- Screen under the three arrow-shaped vents in a robot's sheet-steel hatch. Warm air may seep out; fingers and stones must stay out. A fan moves the main air flow elsewhere.
- Datum: the corner line just ahead of the hatch's front edge, and the hatch's centre line, in mm. s runs aft, y across.
- Vents to cover: s = 87 to 135, out to y = ±72; s = 135 to 168, out to ±39; s = 176 to 201, out to ±19.
- Fixing points, for M4: (96, ±50) and (224, 0). A drip tray hangs from the same points.
- It lies flat against the hatch's underside.
- Room: other fasteners begin at y = ±109.
- It shows through the vents and should stand out in colour.
- Rain and sun; 100 a year.

A flat screen with its own pattern, at 100 a year, is a laser job: outline, screw holes and perforation in one cut. I use 2 mm mild steel, powder-coated yellow so that the vents show up.

The outline runs from s = 80 to 236 and is 168 mm wide at the front. That overlaps the first vent by 7 mm ahead of its point and 12 mm at its tips. From s = 150 it tapers to 32 mm, as the vents get narrower.

The holes are 4 mm on a 16 mm grid, too small for a finger. Positions closer than 8 mm to a screw are left out, so the metal round the screws stays whole. That leaves 55 holes.

The holes make up about 3% of the sheet, but over half of them lie against solid hatch. The vents' arms, 18 mm wide and swept back by 24°, uncover only 24 holes, some of them in part: about 270 mm² in all. That is enough for seepage but not for forced cooling, which the fan's own path provides.

The model, in CadQuery:

```python
"""Vent backing."""

import math
import cadquery as cq

SHEET = 2  # thickness
CLEAR = {3: 3.4, 4: 4.5, 5: 5.5, 6: 6.6, 8: 9, 10: 11}  # clearance holes, ISO 273
BACKING = [(80, 84), (150, 84), (236, 16)]  # half the outline of the perforated sheet
BACKING_SCREWS = [(96, 50), (96, -50), (224, 0)]
MESH_HOLE, MESH_PITCH, MESH_AT = 4, 16, 96

margin = MESH_PITCH / 2
(_, wide), (corner, _), (last, narrow) = BACKING
mesh = [(MESH_AT + i * MESH_PITCH, j * MESH_PITCH) for i in range(7) for j in range(-4, 5)]
mesh = [(s, y) for s, y in mesh if abs(y) + margin < wide - (wide - narrow) * (s - corner) / (last - corner) and min(math.dist((s, y), p) for p in BACKING_SCREWS) > margin]

backing = (
    cq.Workplane("XY")
    .polyline([(s, -y) for s, y in BACKING] + BACKING[::-1])
    .close()
    .extrude(SHEET)
    .edges("|Z")
    .fillet(5)
    .faces(">Z")
    .workplane(origin=(0, 0, 0))
    .pushPoints(mesh)
    .hole(MESH_HOLE)
    .pushPoints(BACKING_SCREWS)
    .hole(CLEAR[4])
)

result = backing
```
